A depth camera of 560 g looks forward from the top deck of a robot, and on its narrow neck it nods when the robot crosses a sill. From the deck's centre (mm, y forward), its foot covers 84 x 68 about (0, 187) with a 1/4-20 thread at (0, 170), reached from below through the 5 mm deck; its bar has a flat back 238 wide at y = 157, from 22 to 57 above the foot's sole. A post's screw head on a 12 mm washer stands 7.6 mm high at (0, 197), right under the foot, and a monitor stand reaches to y = 122. Design what goes between camera and deck, for five robots a year.

The screw head under the camera's foot fixes the first size: an 8 mm base lifts the foot just clear of it. The hole round the washer is 12.6 mm. It sits 27 mm from the tripod screw, so the two together stop the cradle from turning.

The base is 90 mm wide under the foot, with a bar 224 mm wide behind it. The bar starts at y = 126, clear of the monitor stand. From it two props, each 50 mm wide, rise to the back of the camera's bar at x = ±87. They face it 36 to 46 mm above the sole. Props that merely stood behind the bar would stop only half of the nod, for a sill that checks the robot throws the camera forwards, away from them. So each prop ends 1 mm short of the bar, and 1 mm double-sided foam tape on its 50 x 10 mm face fills the gap and holds the bar both ways. The camera is slid back against the tape from the front; the tripod screw has 0.3 mm of play each way in its hole, so the camera can be pressed into the tape before the screw is tightened.

I print it in PETG, standing on its base. The props lean about 30 degrees from upright, which prints without support. The tripod screw passes a 7 mm hole and clamps camera, cradle and deck together.

The part in OpenSCAD (millimetres):

```openscad
// Camera cradle. Carries the camera's foot over the front post's screw, whose washer keeps it square, and props both ends of the bar.

$fn = 96;

POST_R = 197;
CAMERA_BACK_Y = 157;
TRIPOD_Y = 170;
TRIPOD_HOLE_D = 7;
CRADLE_T = 8;
CRADLE_BAR = [126, 142];
CRADLE_PAD_W = 90;
CRADLE_FRONT_Y = 222;
PEG_HOLE_D = 12.6;
CRADLE_FILLET_R = 6;
PROP_X = 87;
PROP_W = 50;
PROP_T = 5;
PROP_H = 54;
PROP_TAPE_T = 1;  // double-sided foam tape that holds the camera's bar to each prop

back = CRADLE_BAR[0];
front = CRADLE_BAR[1];
touch = CAMERA_BACK_Y - PROP_TAPE_T;

module outline() {
    // inner corners, where the pad meets the bar
    offset(r = -CRADLE_FILLET_R) offset(delta = CRADLE_FILLET_R) {
        translate([-PROP_X - PROP_W / 2, back])
            square([2 * PROP_X + PROP_W, front - back]);
        // outer corners of the pad; the bar covers the back pair
        offset(r = CRADLE_FILLET_R) offset(delta = -CRADLE_FILLET_R)
            translate([-CRADLE_PAD_W / 2, back])
                square([CRADLE_PAD_W, CRADLE_FRONT_Y - back]);
    }
}

module plate() {
    linear_extrude(CRADLE_T)
        difference() {
            outline();
            translate([0, TRIPOD_Y]) circle(d = TRIPOD_HOLE_D);
            translate([0, POST_R]) circle(d = PEG_HOLE_D);
        }
}

// A leaning prop, rooted through the plate's thickness
module prop() {
    rotate([90, 0, 90])
        linear_extrude(PROP_W, center = true)
            polygon([
                [back, 0],
                [back + 2 * PROP_T, 0],
                [back + 2 * PROP_T, CRADLE_T],
                [touch, PROP_H - 2 * PROP_T],
                [touch, PROP_H],
                [touch - PROP_T, PROP_H],
                [back, CRADLE_T]
            ]);
}

union() {
    plate();
    for (x = [-PROP_X, PROP_X])
        translate([x, 0, 0]) prop();
}
```
